- Lifting handle on the end wall of a steamer's food tray, one at each end.
- Datum: the wall's outer face, 56 mm above the tray's seat.
- The wall is 0.8 mm stainless sheet. It is flat from 4 to 79 mm above the seat and for 180 mm to either side. Above that the rim stands out 9 mm.
- Worst lift: 125 N straight up on one handle, when somebody takes the whole loaded stack by the lowest tray.
- Four gloved fingers must fit, with 22 mm behind the grip.
- It may stand out 37 mm at most, so as to stay within the base.
- Steam at 100 °C, detergent, daily wiping.
- Six per steamer: 12,000 a year.

At 12,000 a year a stamped and formed strip pays for its tools. 304 stands the steam, though the grip gets hot and relies on the gloves.

The bow is 110 mm long and stands out 28.5 mm. A shallow flute stiffens the grip, and 25.3 mm remains behind it.

An upward pull twists the feet: 62.5 N × 26.5 mm = 1.66 N·m on each. In a strip 16 mm wide and 2 mm thick that gives 3T/(bt²) = 78 MPa in shear, against about 120 MPa at yield. At 1.5 mm it would be 138 MPa.

The same pull presses the top of each foot against the wall and draws the bottom away. Each foot therefore widens into a tab 31 mm high that reaches mostly downward, with two 4 mm rivets 15 mm apart. The lower one sees about 1.66 N·m / 15 mm = 110 N.

CAD program (CadQuery, mm):

```python
"""Handle."""

import cadquery as cq

handle_l = 110
handle_h = 16
handle_out = 28.5
handle_r = 12
handle_t = 2
flute_w, flute_depth = 12, 1.2
tab_w, tab_h, tab_rise, rivet_d, rivet_hole, rivet_pitch = 22, 31, 1.5, 4, 4.2, 15
tab_y = handle_h / 2 + tab_rise - tab_h / 2
rivets = [(s * (handle_l / 2 + tab_w - 2 * rivet_d - 1), tab_y + k * rivet_pitch / 2) for s in (-1, 1) for k in (-1, 1)]


def fluted(plane, width):
    """Fluted section of the bow, drawn on the given workplane."""
    u, v, w = handle_t / 2, flute_w / 2, width / 2
    return (
        plane.moveTo(-u, -w)
        .lineTo(u, -w)
        .lineTo(u, -v)
        .spline([(u - flute_depth, 0), (u, v)], tangents=[(-0.2, 1), (0.2, 1)], includeCurrent=True)
        .lineTo(u, w)
        .lineTo(-u, w)
        .lineTo(-u, v)
        .spline([(-u - flute_depth, 0), (-u, -v)], tangents=[(-0.2, -1), (0.2, -1)], includeCurrent=True)
        .close()
    )


def handle_strap(width, foot):
    """The fluted bow on its two feet; the flute runs out above each foot."""
    t, x, top, start, full = handle_t, (handle_l - handle_t) / 2, handle_out - handle_t / 2, 3 * handle_t, 7 * handle_t
    bow_r, foot_r = handle_r - t / 2, 2 * t

    path = (
        cq.Workplane("XZ")
        .moveTo(x, full)
        .lineTo(x, top - bow_r)
        .tangentArcPoint((x - bow_r, top), relative=False)
        .lineTo(0, top)
    )
    bow = fluted(cq.Workplane("XY", origin=(x, 0, full)), width).sweep(path)

    plain = cq.Workplane("XY", origin=(x, 0, start)).rect(t, width)
    runout = fluted(plain.workplane(offset=full - start), width).loft()

    bend = (
        cq.Workplane("XZ")
        .moveTo(x - t / 2, start)
        .lineTo(x - t / 2, foot_r + t / 2)
        .tangentArcPoint((x + foot_r, 0), relative=False)
        .lineTo(handle_l / 2 + foot, 0)
        .lineTo(handle_l / 2 + foot, t)
        .lineTo(x + foot_r, t)
        .tangentArcPoint((x + t / 2, foot_r + t / 2), relative=False)
        .lineTo(x + t / 2, start)
        .close()
        .extrude(width / 2, both=True)
    )
    return bow.union(runout).union(bend).mirror("YZ", union=True)


tabs = (
    cq.Workplane("XY")
    .pushPoints([(s * (handle_l / 2 + (tab_w + 4) / 2), tab_y) for s in (-1, 1)])
    .rect(tab_w - 4, tab_h)
    .extrude(handle_t)
    .edges("|Z")
    .fillet(4)
)
holes = cq.Workplane("XY").pushPoints(rivets).circle(rivet_hole / 2).extrude(handle_t)

result = handle_strap(handle_h, tab_w / 2).union(tabs).cut(holes)
```
